This piece closes the rear of a robot elbow, carries the forearm's motor and sets its gear mesh. Twelve a year. Datum: the forearm axis and the housing's rear face.

- Housing: flange 164 × 172 mm, centred 14 mm above the axis, as is its bore, 148 mm across and 7 mm deep. Tapped M6 holes at ±67 across and ±71 up from that centre.
- Gear on the axis: 66 mm across, ending 5.5 mm ahead of the face; its screw heads end 2.5 mm ahead.
- Motor: axis 54 mm above, 50 mm pilot, M4 screws on a 70 mm circle, 48 mm pinion. It must come out rearward alone.
- A cable tube, 28.06 mm, is pressed in on the axis over 10 mm. A cable clamp takes two M4 screws at ±42 mm.
- A cover, 158 × 166 mm inside, slips over the piece; its M4 screws enter from the sides, ±45 mm from the centre.

The gear room holds grease.

Everything here depends on one centre distance, so spigot and bores are milled in the same set-up, from 6061 tooling plate.

The plate is 10 mm thick, enough for the tube's seat and for M4 threads in its edges. Its outline, 157.4 × 165.4 mm, leaves the cover 0.3 mm all round. A 6 mm spigot, 147.93 mm across, centres it in the housing, and an O-ring groove round the spigot seals the grease.

The motor's 50 mm bore goes right through, 54 mm above the axis, so the 48 mm pinion leaves with the motor. A groove in the rear face takes an O-ring under the motor's flange.

On the axis, a 70 mm recess through the spigot's depth clears the gear by 2 mm and its screw heads by 2.5 mm. It opens into the motor bore, where the teeth meet. The 28 mm bore behind it grips the tube. The motor and clamp threads are blind, so they leak no grease.

The model, in OpenSCAD:

```openscad
// Motor plate. x runs forward along the forearm axis, J4, and z up; the housing's rear face lies on x = -20.

$fn = 192;
eps = 0.01;

LEAD = 0.6;  // lead-in of bores and spigots
FIT = 0.07;
M4_PITCH = 0.7;
M6_CLEAR = 6.6;
CORD = 2;  // O-rings, and the width and depth of their grooves
GROOVE = [2.7, 1.5];

// 400 W servo motor
SMALL_FLANGE = 7;
SMALL_PCD = 70;
SMALL_PILOT = 50;

J4_MOTOR_RING = 53;
J4_CLAMP_T = 12;
BARREL_REAR = -20;
REAR_W = 164;  // outline of the rear cover and of its flange
REAR_H = 172;
REAR_MID = 14;
REAR_R = 12;
REAR_WALL = 3;
REAR_PLAY = 0.3;
J4_MODULE = 1.5;
J4_TEETH = [42, 30];
J4_CENTRES = J4_MODULE * (J4_TEETH[0] + J4_TEETH[1]) / 2;
MOTOR_PLATE_T = 10;
PLATE_SPIGOT = [148, 6];  // the spigot sets J4's centre distance and seals its gear room
PLATE_RECESS = 70;
J4_TUBE_SEAT = 28;

back = BARREL_REAR - MOTOR_PLATE_T;
d = PLATE_SPIGOT[0];
height = PLATE_SPIGOT[1];

function polar(r, angle) = [r * cos(angle), r * sin(angle)];
function corners(x, y) = [[x, y], [-x, y], [-x, -y], [x, -y]];

// Of the full M4 thread.
function thread_depth(length, grip) = ceil(length - grip + 1.5 * M4_PITCH);

// Local z points forward, local x along y.
module front(x, z = 0) {
    translate([x, 0, z]) rotate([90, 0, 90]) children();
}

// Local z points rearward, local x along y.
module rear(x, z = 0) {
    front(x, z) rotate([180, 0, 0]) children();
}

// A rectangle with round corners.
module slab(width, height, r) {
    offset(r) square([width - 2 * r, height - 2 * r], center = true);
}

// Revolves the section (radius, height) about z.
module turned(points) {
    rotate_extrude() polygon(points);
}

module drilled(spots, d, depth) {
    for (p = spots)
        translate([p[0], p[1], -depth]) cylinder(d = d, h = depth + eps);
}

// A bore with a lead-in.
module bored(d, depth, lead = LEAD) {
    turned([
        [0, eps], [d / 2 + lead, eps], [d / 2 + lead, 0],
        [d / 2, -lead], [d / 2, -depth - eps], [0, -depth - eps]
    ]);
}

// For an O-ring round a spigot.
module grooved(d, z) {
    turned([for (c = corners(GROOVE[1], GROOVE[0] / 2)) [d / 2 + c[0], z + c[1]]]);
}

// For an O-ring in a face.
module face_grooved(bore) {
    turned([for (c = corners(GROOVE[0] / 2, GROOVE[1])) [(bore + CORD) / 2 + c[0], c[1]]]);
}

module motor_plate_outline() {
    less = REAR_WALL + REAR_PLAY;
    slab(REAR_W - 2 * less, REAR_H - 2 * less, REAR_R - REAR_WALL);
}

module spigot() {
    r = (d - FIT) / 2;
    turned([[0, -eps], [r, -eps], [r, height - LEAD], [r - LEAD, height], [0, height]]);
}

difference() {
    union() {
        rear(BARREL_REAR, REAR_MID) linear_extrude(MOTOR_PLATE_T) motor_plate_outline();
        front(BARREL_REAR, REAR_MID) spigot();
    }

    front(BARREL_REAR, REAR_MID) grooved(d, height / 2);
    front(BARREL_REAR + height) drilled([[0, 0]], PLATE_RECESS, height);  // for the J4 gear

    // motor
    rear(back, J4_CENTRES) {
        bored(SMALL_PILOT, MOTOR_PLATE_T + height);
        face_grooved(J4_MOTOR_RING);
        drilled([for (k = [0:3]) polar(SMALL_PCD / 2, 45 + 90 * k)], 4, thread_depth(16, SMALL_FLANGE));
    }

    // J4 tube and its clamp
    rear(back) {
        bored(J4_TUBE_SEAT, MOTOR_PLATE_T);
        drilled([[-42, 0], [42, 0]], 4, thread_depth(20, J4_CLAMP_T));
    }

    // screws that hold the plate
    rear(back, REAR_MID) drilled(corners(67, 71), M6_CLEAR, MOTOR_PLATE_T + eps);

    // screws of the rear cover, from both sides
    for (s = [-1, 1])
        translate([BARREL_REAR - MOTOR_PLATE_T / 2, s * (REAR_W / 2 - REAR_WALL - REAR_PLAY), REAR_MID])
            rotate([-90 * s, 0, 0])
                drilled([[0, -45], [0, 45]], 4, thread_depth(12, REAR_WALL + REAR_PLAY));
}
```
